- Stops two brake pads rattling on their sleeves.
- Datum: x = z = 0 on the piston axis, y = 0 at the middle of a window in the caliper's bridge, + toward the wheel.
- Window: 10.6 mm along x and 15.6 mm along y at its lower mouth, z = 18. As cast, it may be 1.5 mm narrower.
- Sleeves: 14 mm, along y, at x = ±42.5, z = 18.75.
- Pad plates: 3.42 mm thick, top edge at z = 13, rounded off near x = ±14 to a radius of 15. From there it falls toward z = 3.8 at x = ±31.5, where lugs rise round the sleeves. The outer one starts at y = 3.3. The inner one starts at y = -15.7 and moves 7.6 mm toward it with wear.
- Disc between them: radius 90, centre z = -78.5; stay 1.5 mm clear.
- A few newtons on each pad, without tipping the caliper body.
- Wet, salty, hot.
- 30,000 a year.

If the spring pushed against the bridge it would tip the body. Instead, tongues bear up under both sleeves while the feet press down on both plates. The bridge only keeps the spring in place.

The strip is 301 stainless, 0.46 mm thick, blanked and bent on a multi-slide. Its 1.9 mm bend radii are about four thicknesses, which hard strip can take.

The hat is 9.0 mm wide and leaves 0.8 mm a side in the window, so a narrow casting does not squeeze it and alter the preload. The tongues are 5 mm wide and stay between the plates at every stage of wear. The arms reach 16.5 mm toward the piston, so the inner plate stays under them as it moves.

Fitted, the feet slope down at about 10° from the hat to the tongues. At the nearest point they clear the disc by about 2 mm. I estimate 3 to 9 N on each pad, to be tested. That takes 6 N under each sleeve, shared unevenly because the tongues lie nearer the outer plate.

The program draws the spring free, standing on the plates. Bent to its fitted shape it would press with nothing. So its feet are level and its tongues rise at 20°, which puts them 8.5 mm above their fitted place at the sleeves: 6 N at roughly 0.7 N/mm. At assembly each tongue is pressed down until its sleeve is over it. Fitted, the hat then carries 6 N × 30 mm = 180 N mm, or about 410 MPa, which hard 301 bears.

The part in CadQuery (millimetres):

```python
"""Pad spring. Drawn free, standing on the plates: the sleeves bend its tongues down, always between the two plates, so that it presses both pads and does not tip the body; its hat stands in the window"""

from math import atan, tan
import cadquery as cq

PIN_X = 42.5
PIN_Z = 18.75
SLEEVE_D = 14
PLATE_TOP = 13
SPRING_T, SPRING_R, SPRING_LEG, SPRING_TOP, SPRING_KNEE, SPRING_TIP = 0.46, 1.9, 4.5, 23, 23.5, 46  # the hat has 0.8 a side for the scatter of the cast window
SPRING_LIFT = 8.5  # the sleeves bend the tongues down by this, for 6 N each
SPRING_WAIST = 11.5
SPRING_REACH = 16.5
SPRING_BAR = (11, 16)
TONGUE_X = 30
TONGUE_W = 5
HAT_REACH = 6.8  # toward the piston, where the corners of the window stop it


def both_sides(half):
    """Corners of a symmetric outline, from those of its right half."""
    return half + [(-u, *rest) for u, *rest in reversed(half) if u]


def outline(corners):
    """A face through corners (u, v) or (u, v, radius)."""
    points = [corner[:2] for corner in corners]
    sketch = cq.Sketch().polygon(points + points[:1])
    for u, v, *radius in corners:
        if radius:
            sketch = sketch.vertices(cq.selectors.NearestToPointSelector((u, v, 0))).fillet(radius[0]).reset()
    return sketch


TONGUE_Z = PIN_Z - SLEEVE_D / 2 - SPRING_T  # under the sleeves, once fitted
RISE = atan((TONGUE_Z + SPRING_LIFT - PLATE_TOP) / (PIN_X - SPRING_KNEE))  # free, the feet are level and the tongues rise from the knee
SPRING_PLAN = [(SPRING_BAR[0], -HAT_REACH, 1), (SPRING_BAR[0], -SPRING_REACH, 1), (SPRING_BAR[1], -SPRING_REACH, 1), (TONGUE_X, -TONGUE_W / 2, 5),
               (SPRING_TIP, -TONGUE_W / 2, 1), (SPRING_TIP, TONGUE_W / 2, 1), (TONGUE_X, TONGUE_W / 2, 5), (SPRING_BAR[1], SPRING_WAIST / 2, 5)]

t, r = SPRING_T, SPRING_R
under = [(SPRING_LEG - t, SPRING_TOP - t, r), (SPRING_LEG - t, PLATE_TOP, r + t), (SPRING_KNEE, PLATE_TOP, r + t),
         (SPRING_TIP, PLATE_TOP + (SPRING_TIP - SPRING_KNEE) * tan(RISE))]
over = [(SPRING_TIP, PLATE_TOP + t + (SPRING_TIP - SPRING_KNEE + t * tan(RISE / 2)) * tan(RISE)), (SPRING_KNEE - t * tan(RISE / 2), PLATE_TOP + t, r),
        (SPRING_LEG, PLATE_TOP + t, r), (SPRING_LEG, SPRING_TOP, r + t)]
plan = cq.Workplane("XY").placeSketch(outline(both_sides(SPRING_PLAN))).extrude(SPRING_TOP)

result = (
    cq.Workplane("XZ")
    .placeSketch(outline(both_sides(under + over)))
    .extrude(SPRING_REACH, both=True)
    .intersect(plan)
)
```
